Next to last in a servo's gear train, this compound gear passes almost the full output force. Heights are from the thrust face below it; mm.

- It turns, greased, on a fixed hardened pin, 2 across. The upper thrust face is at 7.05.
- It drives an output wheel with 33 teeth, module 0.5, shift -0.4, on an axis 11.5 away, at heights -0.05 to 3.95.
- It is driven by a pinion with 9 teeth, module 0.4, shift +0.5, tip radius 2.36, 9 away on the opposite side, at heights 3.95 to 6.85. Below 3.95 that gear's body is about 4.5 in radius.
- Both mates are hard steel, 20 degree involute. The wheel's teeth are cut 0.05 thin, the pinion's 0.02.
- Force at the output mesh: 242 N at stall, for seconds.
- Axes sit in plastic mouldings. Centres may be 0.12 short at the output wheel and 0.10 at the pinion, and it must still turn.
- 100,000 a year.

The centres fix the teeth: 13 of module 0.5 toward the output and 36 of module 0.4 toward the motor. At 242 N brass would yield, so both sets are one piece of 16MnCr5, case-hardened. Moulding in steel forms both at once; the bore is reamed to 2.02 mm before hardening.

The pinion points down and is 4.3 mm long. With 0.05 mm of grease under it, 3.9 mm of it meets the output wheel. Its 3.95 mm tip radius clears the driving gear's body. The wheel, 2.5 mm thick and 14.8 across, passes 0.4 above the output wheel.

Short centres decide the tooth form. At 0.12 short, 2 x 0.12 x tan 20 = 0.087 mm of backlash goes. The pinion is cut 0.05 thin and the wheel 0.08, which gives each mesh 0.10. The pinion's root is 1.35 modules deep, leaving 0.175 mm under the output wheel's tips.

The gear is 6.8 mm tall, so it has 0.25 mm of end float.

CAD program (build123d, mm):

```python
"""Third gear, drawn upside down: z = 0 is the wheel's upper face as fitted, and the pinion points toward +z."""

import math
from collections import namedtuple
from build123d import *

EDGE = 0.2
LEAD_IN = 0.3
RUNNING = 0.02
PRESSURE_ANGLE, BACKLASH, ROOT_ROUND = 20, 0.02, 0.2
SLOW_BACKLASH = 0.1  # in each of the two slow meshes, both gears together: their teeth are moulded as well as their centres
DEDENDUM, DEEP_ROOT = 1.25, 1.35  # of the wheels; of the pinions, so that their wheels' tips don't bottom on short centres
Gear = namedtuple("Gear", "module teeth shift topping backlash dedendum", defaults=[0, BACKLASH, DEDENDUM])  # shift, topping and dedendum in modules
WHEEL_3 = Gear(0.4, 36, -0.5, backlash=SLOW_BACKLASH - BACKLASH)
PINION_3 = Gear(0.5, 13, 0.4, backlash=SLOW_BACKLASH / 2, dedendum=DEEP_ROOT)
WHEEL_3_B = 2.5
Z_GEAR_3 = 28.7
Z_GEARS_TOP = 35.5
BREAK = 0.1  # edge break
Pin = namedtuple("Pin", "d length bush boss")  # a gear pin, the outside of its bush and that bush's boss
CENTRE_PIN = Pin(2, 13.8, 6, 9)


def level(z):
    return Plane.XY.offset(z)


def polar(r, angle):
    return r * math.cos(angle), r * math.sin(angle)


def half_section(points):
    """A section of (radius, height) points, to be revolved about z."""
    with BuildSketch(Plane.XZ) as sketch:
        with BuildLine():
            Polyline(*points, close=True)
        make_face()
    return sketch.sketch


def tip_radius(gear):
    return gear.module * (gear.teeth / 2 + 1 + gear.shift - gear.topping)


def root_radius(gear):
    return gear.module * (gear.teeth / 2 - gear.dedendum + gear.shift)


def flank(gear, top, play=0):
    """(radius, angle) along the involute flank on the +y side of the tooth along +x, from the root's rounding to radius top; play thickens the tooth."""
    alpha, pitch = math.radians(PRESSURE_ANGLE), gear.module * gear.teeth / 2
    base, foot = pitch * math.cos(alpha), root_radius(gear) + ROOT_ROUND * gear.module
    thickness = gear.module * (math.pi / 2 + 2 * gear.shift * math.tan(alpha)) - gear.backlash + play
    at_base = thickness / (2 * pitch) + math.tan(alpha) - alpha
    radii = [foot + (top - foot) * k / 5 for k in range(6)]
    rolls = [math.sqrt(max((r / base) ** 2 - 1, 0)) for r in radii]
    return [(r, at_base - t + math.atan(t)) for r, t in zip(radii, rolls)]


def tooth_gaps(gear, play=0):
    """All the spaces between the teeth; a tooth lies along +x."""
    step = 2 * math.pi / gear.teeth
    side = flank(gear, tip_radius(gear) + gear.module / 20, play)
    near, far = [polar(r, a) for r, a in side], [polar(r, step - a) for r, a in side]
    with BuildSketch() as gap:
        with BuildLine():
            Spline(*near)
            Polyline(near[-1], polar(tip_radius(gear) + gear.module, step / 2), far[-1])
            Spline(*far)
            ThreePointArc(near[0], polar(root_radius(gear), step / 2), far[0])
        make_face()
    with BuildSketch() as gaps:
        with PolarLocations(0, gear.teeth):
            add(gap.sketch)
    return gaps.sketch


def bored(profile, bore, mouth=EDGE):
    """A section closed by a through bore with a lead-in at both mouths."""
    length = profile[-1][1]
    return profile + [(bore / 2 + mouth, length), (bore / 2, length - mouth), (bore / 2, mouth), (bore / 2 + mouth, 0)]


bore = CENTRE_PIN.d + RUNNING

top, tip, mouth = Z_GEARS_TOP - Z_GEAR_3, tip_radius(PINION_3), (CENTRE_PIN.d + RUNNING - bore) / 2 + EDGE
rim = tip_radius(WHEEL_3)
profile = [(rim, 0), (rim, WHEEL_3_B - BREAK), (rim - BREAK, WHEEL_3_B), (tip, WHEEL_3_B), (tip, top - LEAD_IN), (tip - LEAD_IN, top)]
with BuildPart() as gear:
    revolve(half_section(bored(profile, bore, mouth)), Axis.Z)
    extrude(tooth_gaps(WHEEL_3), WHEEL_3_B, mode=Mode.SUBTRACT)
    with BuildSketch(level(WHEEL_3_B)):
        add(tooth_gaps(PINION_3))
    extrude(amount=top - WHEEL_3_B, mode=Mode.SUBTRACT)

result = gear.part
```
